This is the rigid core of a wheel for a factory vehicle. An elastic tread is moulded and bonded on it, and the two are replaced together. Distances run outward from the face of the hub's flange.

- Hub: seat of 114.92 mm, 29 long; flange 142 mm across, 12 thick, with eight M5 threads on a 130 mm circle from 0°.
- Beyond the seat, a gear case of 114.6 mm stays in place when the wheel comes off.
- Wheel over the tread: 180 mm across, from −7 to 49.
- Load 4.9 kN, at 21; torque 137 N m at peak; side forces in turns.
- Hand tools must free a wheel that has stuck on its seat.
- Light; damp floors.
- 600 a year.

Aluminium 6061 keeps the wheel light and doesn't rust on a damp floor. The core is turned from tube, 164 mm across and 50 mm wide, which leaves 8 mm for the tread and 3 mm over each side. Four grooves, 4 mm wide and 1 mm deep, key the tread against sliding sideways, and the edges have 2 mm radii.

The 115 mm bore sits on the hub, with the load over its seat. A recess of 143 mm, 4 mm deep, lets the core reach over the flange. Eight M5 screws pass through, their heads sunk 4 mm. At peak torque each has to hold only 137 / 0.065 / 8 = 263 N by friction.

Two more holes on the same circle, midway between screws, are for jacking the wheel off with its own screws. They are threaded M5 for the 12 mm next to the flange, with a clear 5.5 mm from there outward. The wheel screws, M5 × 50 to ISO 4762, have only 22 mm of thread: were the holes threaded at their outer end, the plain shanks would jam there with the tips still 46 − 22 = 24 mm from the flange. Wheel screws turned into the inner thread push on the flange and break the wheel loose, over the 50 − 49 = 1 mm until their heads meet the tread. If dirt on the seat still holds it, two M5 × 60 screws with the same 22 mm of thread push it on, to 22 − 12 = 10 mm.

The part in CadQuery (millimetres):

```python
"""Wheel core. Z runs outward from the core's inner side, which lies 4 mm behind the face of the hub's flange."""

import math
import cadquery as cq

CLEAR = {2.5: 2.7, 3: 3.4, 4: 4.5, 5: 5.5, 6: 6.6, 8: 9.0}
SINK = {5: 9.5, 6: 11.0, 8: 15.0}  # counterbores
LEAD_IN = 0.5
WHEEL_D = 180
HUB_S = 115
HUB_D = 115
HUB_FLANGE = 12
WHEEL_S = 120
WHEEL_W = 56
WHEEL_PCD = 130
WHEEL_N = 8
WHEEL_SINK = 7
JACK_ANGLE, JACK_THREAD = 22.5, 12  # two M5 holes, threaded next to the flange, jack the wheel off
TREAD, SKIN, CORE_RECESS_D = 8, 3, 143
RIM_GROOVES, RIM_GROOVE_W, RIM_GROOVE = (7, 17, 29, 39), 4, 1  # they key the tread
CORE_D, CORE_S, CORE_W = WHEEL_D - 2 * TREAD, WHEEL_S + SKIN, WHEEL_W - 2 * SKIN
CORE_RECESS = HUB_S + HUB_FLANGE - CORE_S


def polar(r, angle):
    return r * math.cos(math.radians(angle)), r * math.sin(math.radians(angle))


def circle_of(d, n, start=0):
    return [polar(d / 2, start + k * 360 / n) for k in range(n)]


WHEEL_SCREWS = circle_of(WHEEL_PCD, WHEEL_N)
JACK_HOLES = circle_of(WHEEL_PCD, 2, -JACK_ANGLE)

core = (
    cq.Workplane("XZ")
    .polyline([
        (CORE_RECESS_D / 2, 0),
        (CORE_D / 2, 0),
        (CORE_D / 2, CORE_W),
        (HUB_D / 2, CORE_W),
        (HUB_D / 2, CORE_RECESS + LEAD_IN),
        (HUB_D / 2 + LEAD_IN, CORE_RECESS),
        (CORE_RECESS_D / 2, CORE_RECESS),
    ])
    .close()
    .revolve(360, (0, 0), (0, 1))
    .edges("%CIRCLE")
    .edges(cq.selectors.RadiusNthSelector(-1))
    .fillet(2)
)

for z in RIM_GROOVES:
    groove = (
        cq.Workplane("XY", origin=(0, 0, z))
        .circle(WHEEL_D / 2)
        .circle(CORE_D / 2 - RIM_GROOVE)
        .extrude(RIM_GROOVE_W)
    )
    core = core.cut(groove)

core = (
    core.faces(">Z")
    .workplane(origin=(0, 0, 0))
    .pushPoints(WHEEL_SCREWS)
    .cboreHole(CLEAR[5], SINK[5], WHEEL_SINK - SKIN)
)

# The clearance part of a jack hole ends in the drill's cone
jack_top = CORE_RECESS + JACK_THREAD
drill = (
    cq.Workplane("XZ")
    .polyline([
        (0, CORE_W),
        (CLEAR[5] / 2, CORE_W),
        (CLEAR[5] / 2, jack_top),
        (0, jack_top - 0.3 * CLEAR[5]),
    ])
    .close()
    .revolve(360, (0, 0), (0, 1))
)
thread = cq.Workplane("XY", origin=(0, 0, CORE_RECESS)).circle(5 / 2).extrude(JACK_THREAD)
for x, y in JACK_HOLES:
    core = core.cut(drill.translate((x, y, 0))).cut(thread.translate((x, y, 0)))

result = core
```
